- Holds the motor of a push-together toy car. The child lowers it in from above, and that alone must set the gear mesh.
- Datum: the motor's front face, on the shaft axis. Motor: 24.4 mm across, 12.3 mm long, with a boss 6 mm across and 1.2 mm high behind. Two solder tags, 3.4 mm apart and 8 mm below the axis, end 14.5 mm behind the datum.
- Frame: two upright faces 30 mm apart, each with a vertical dovetail groove (3 mm at the face, 4.1 mm inside, 2.7 mm deep), centred 2.5 mm behind the datum. The grooves are open at the top, 5.25 mm below the axis, and closed 15 mm below it.
- A lid in front has two hooks, 3.4 mm wide, at 45 and 225 degrees. Their barbs face inward, reach to 15.6 mm from the axis, and catch 5.2 mm behind the datum.
- Two 1.2 mm leads arrive from the front, nearly level, about 20 mm below the axis, and get tugged.
- Load: a hand leans on it with 20 N.
- 20,000 a year.

The closed groove ends are the only height reference. So the holder has a 30 mm square flange with a dovetail rail down each side, and the rails' lower ends stand on the groove ends, 15 mm below the axis. Even if one rail takes all 20 N, its end of about 8 mm² sees 2.5 MPa. Only 9.75 mm of each rail is in its groove, so the fit there decides how steady the mesh is.

Behind the 5 mm flange is a cup with a shallow conical end, roomy enough for the tags. Six ribs centre the motor with 0.1 mm of squeeze, and it stops on them. Triangular windows in the flange's corners let the lid's hooks through to catch behind it.

The leads enter through a slot under the tags. A lug below the flange pinches them in two 1 mm slots, so a tug doesn't reach the solder.

It is ABS, injection moulded: one core forms the cup, the halves meet on the rails, and a slide pierces the lead slot.

The model, in build123d:

```python
"""Motor holder. A cup along -z behind a square flange, whose two rails run along y."""

from functools import cache
from math import radians, tan
from build123d import *

GRID = 15
MOUTH = 3
NECK = 0.6  # depth over which it keeps that width
WIDE = 4.1  # the groove's full width
FLARE = 2.1  # depth at which it is widest
PEG_H = 2.55
GRIP = 0.1  # pegs, tongues and rails are so much wider than their grooves, which spring open
LEAD_IN = 0.3
WALL = 1.4  # thickness of the cup's end
DRAFT, LEAST_DRAFT = 1, 0.6  # degrees; flange, rails and lug stay square
MOTOR_D = 24.4
MOTOR_L = 12.3
COMMUTATOR_D = 3.3
BRUSH_T = 0.2
BRUSH_PRELOAD = 0.05  # the commutator bends each leaf aside by so much
BRUSH_X = (COMMUTATOR_D + BRUSH_T) / 2 - BRUSH_PRELOAD
FLANGE, FLANGE_T = 2 * GRID, 5
WINDOW_CORNER, WINDOW_LEG = 14, 5.4
CUP_D, CUP_L, CUP_CONE, CUP_TIP_D = 29.8, 16, 3, 4
CUP_EDGE_R, CUP_TIP_R = 0.5, 12
CUP_BORE = 26.4  # at its mouth
CUP_RIBS, CUP_RIB_W, CUP_RIB_L, CUP_STOP = 6, 1.4, 15, 1.5  # they grip the can, and it stops on them
LEAD_SLOT, LEAD_SLOT_Z = (5.2, 1.6), -13.8
LUG_W, LUG_H, LUG_T, LUG_SLOT, LUG_SLOT_L = 8, 6.4, 2.4, 1, 2.6  # pinches the leads
SIDES = (-1, 1)  # left, right
X = Vector(1, 0, 0)
Y = Vector(0, 1, 0)


def seat(origin, up, along):
    """A place with its z along up and its x along a groove or tongue."""
    return Location(Plane(origin, x_dir=along, z_dir=up))


def dovetail(play, top):
    """The system's section, wider than a groove's by play, and rounded from its widest line to its top."""
    neck, head, radius = (MOUTH + play) / 2, (WIDE + play) / 2, top - FLARE
    with BuildSketch() as section:
        with BuildLine():
            flanks = Polyline((-head, FLARE), (-neck, NECK), (-neck, 0), (neck, 0), (neck, NECK), (head, FLARE))
            crown = Line((head - radius, top), (radius - head, top))
            RadiusArc(flanks @ 1, crown @ 0, -radius)
            RadiusArc(crown @ 1, flanks @ 0, -radius)
        make_face()
    return section.sketch


@cache
def tongue(length):
    """A dovetail bar along x that stands on z = 0, with a lead-in at both ends."""
    with BuildPart() as bar:
        with BuildSketch(Plane.YZ):
            add(dovetail(GRIP, PEG_H))
        extrude(amount=length / 2, both=True)
        with BuildSketch() as plan:
            Rectangle(length, WIDE + GRIP)
            chamfer(plan.vertices(), LEAD_IN)
        extrude(amount=PEG_H, mode=Mode.INTERSECT)
    return bar.part


def comb(height):
    """Hangs from y = 0, with two slots that open downward and pinch the leads."""
    with BuildSketch() as section:
        with Locations((0, -height)):
            Rectangle(LUG_W, height, align=(Align.CENTER, Align.MIN))
            with GridLocations(2 * BRUSH_X, 0, 2, 1):
                SlotOverall(2 * LUG_SLOT_L, LUG_SLOT, rotation=90, mode=Mode.SUBTRACT)
        chamfer(section.vertices().group_by(Axis.Y)[0], LEAD_IN)
    return section.sketch


def cup_room():
    """The inside of the motor's cup."""
    inner, tip = CUP_BORE / 2 - CUP_L * tan(radians(DRAFT)), WALL - CUP_L - CUP_CONE
    with BuildPart() as room:
        with BuildSketch(Plane.XZ):
            Polygon((0, 0), (0, tip), (CUP_TIP_D / 2, tip), (inner, tip + CUP_CONE - LEAD_IN), (CUP_BORE / 2, -LEAD_IN), (CUP_BORE / 2 + LEAD_IN, 0), align=None)
        revolve(axis=Axis.Z)
    return room.part


outer = CUP_D / 2 - (CUP_L - FLANGE_T) * tan(radians(DRAFT))
with BuildPart() as holder:
    with BuildSketch():
        Rectangle(FLANGE, FLANGE)
        with PolarLocations(0, 4):
            Polygon((WINDOW_CORNER, WINDOW_CORNER), (WINDOW_CORNER - WINDOW_LEG, WINDOW_CORNER), (WINDOW_CORNER, WINDOW_CORNER - WINDOW_LEG),
                    align=None, mode=Mode.SUBTRACT)
    extrude(amount=-FLANGE_T)
    with BuildSketch(Plane.XZ) as cup:
        Polygon((0, -FLANGE_T), (0, -CUP_L - CUP_CONE), (CUP_TIP_D / 2, -CUP_L - CUP_CONE), (outer, -CUP_L), (CUP_D / 2, -FLANGE_T), align=None)
        fillet(cup.vertices().group_by(Axis.Y)[1], CUP_EDGE_R)
        fillet(cup.vertices().group_by(Axis.Y)[0].sort_by(Axis.X)[-1], CUP_TIP_R)
    revolve(axis=Axis.Z)
    add(cup_room(), mode=Mode.SUBTRACT)
    grip, wall = (MOTOR_D - GRIP) / 2, (CUP_BORE + WALL) / 2
    with BuildSketch(Plane.XY.offset(-CUP_L)):
        with PolarLocations(wall, CUP_RIBS):
            Rectangle(wall - grip + CUP_STOP, CUP_RIB_W, align=(Align.MAX, Align.CENTER))
    extrude(amount=CUP_RIB_L, taper=LEAST_DRAFT)
    with BuildSketch(Plane.XZ):  # the can's seat in the ribs, with its lead-in
        Polygon((0, 0), (0, -MOTOR_L), (grip, -MOTOR_L), (grip, CUP_RIB_L - CUP_L - LEAD_IN), (grip + LEAD_IN, CUP_RIB_L - CUP_L), (grip + LEAD_IN, 0), align=None)
    revolve(axis=Axis.Z, mode=Mode.SUBTRACT)
    with BuildSketch(Plane.XZ):  # the leads leave downward
        with Locations((0, LEAD_SLOT_Z)):
            SlotOverall(*LEAD_SLOT)
    extrude(amount=CUP_D, mode=Mode.SUBTRACT)
    with BuildSketch(Plane.XY.offset(-FLANGE_T / 2)):  # takes a pull on the leads off the solder tags
        with Locations((0, -FLANGE / 2)):
            add(comb(LUG_H))
    extrude(amount=LUG_T / 2, both=True)
    with Locations(*(seat((side * FLANGE / 2, 0, -FLANGE_T / 2), side * X, Y) for side in SIDES)):
        add(tongue(FLANGE))

result = holder.part
```
